Six a year: the upper link of a rover's sprung leg. It joins the tub to the plate that carries the wheel.

Measure from the inner pin and the leg's centre line. The outer pin is parallel to the inner one, 140 mm away. At the inner pin the link goes outside two frames whose outer faces are at ±50 mm. At the outer pin it goes outside a plate 56 mm wide. Both pins are 5.96 mm and turn in flanged polymer bushes: 6 mm bore, 8 mm outside, 8 mm long over a 1 mm flange.

A damper with a 23 mm spring runs down the middle, from the inner pin to a point 45 mm below the outer one. It must stay clear while the outer pin swings from 17 mm above to 101 mm below the inner one.

A blow on the wheel compresses the link with 960 N. A separate lower link takes the damper's thrust and most of the traction. Expect dust, and no oil.

Compression is mild here; the damper's path sets the shape. I use two legs joined by a cross bar close to the outer pin, and leave the middle open from the tub to 107 mm out. By then the damper has dropped just clear of the link, even with the wheel hanging.

The piece is routed from 12 mm polycarbonate. Each leg is about 14 mm wide and carries 480 N: roughly 3 MPa in compression, and at most 21 MPa of bending, because it slants inward by 17 mm before it meets the bar. The thickness comes from the eyes: an 8 mm bush seat leaves 2 mm above and below. In the bush, 480 / (6 × 7) gives 11 MPa.

The ears start 51.1 mm from the centre at the tub and 29.1 mm at the wheel. That is the neighbour's face plus the 1 mm flange and 0.1 mm of play. The cross bar is 18 mm deep at the middle and keeps the legs from spreading. Both pairs of seats are reamed in line.

CAD program (CadQuery, mm):

```python
"""Upper wishbone."""

import cadquery as cq

END_PLAY = 0.1
PIN_BUSH = (6, 8, 8, 12, 1)
FRAME_T = 10
FRAME_OFFSET = 45
LINK = 140
UPPER_LINK_T = 12
EAR_W, EAR_R = 14, 8
UPRIGHT_W = 56
INNER_EAR = FRAME_OFFSET + FRAME_T / 2 + PIN_BUSH[4] + END_PLAY
OUTER_EAR = UPRIGHT_W / 2 + PIN_BUSH[4] + END_PLAY

thick = UPPER_LINK_T
tip = EAR_R - 1
inner, outer = INNER_EAR + EAR_W, OUTER_EAR + EAR_W

# corners of the right half: (x, y, radius)
waist = ([(OUTER_EAR, LINK - 15, 5)], [(12, LINK - 33, 8), (34, LINK - 42, 8), (INNER_EAR, 18, 20)])
leg = [
    (INNER_EAR, -tip, 1),
    (inner, -tip, 1),
    (inner, 20, 20),
    (outer, LINK - 20, 20),
    (outer, LINK + tip, 1),
    (OUTER_EAR, LINK + tip, 1),
]
corners = waist[1] + leg + waist[0]

link = (
    cq.Workplane("XY")
    .polyline([(0, LINK - 33)] + [(x, y) for x, y, r in corners] + [(0, LINK - 15)])
    .close()
    .extrude(thick / 2, both=True)
)
for x, y, r in corners:
    link = link.edges(cq.selectors.NearestToPointSelector((x, y, 0))).fillet(r)
link = link.mirror("YZ", union=True)

# pin bush bores, across both legs
bores = (
    cq.Workplane("YZ")
    .pushPoints([(0, 0), (LINK, 0)])
    .circle(PIN_BUSH[1] / 2)
    .extrude(inner + 1, both=True)
)

result = link.cut(bores)
```
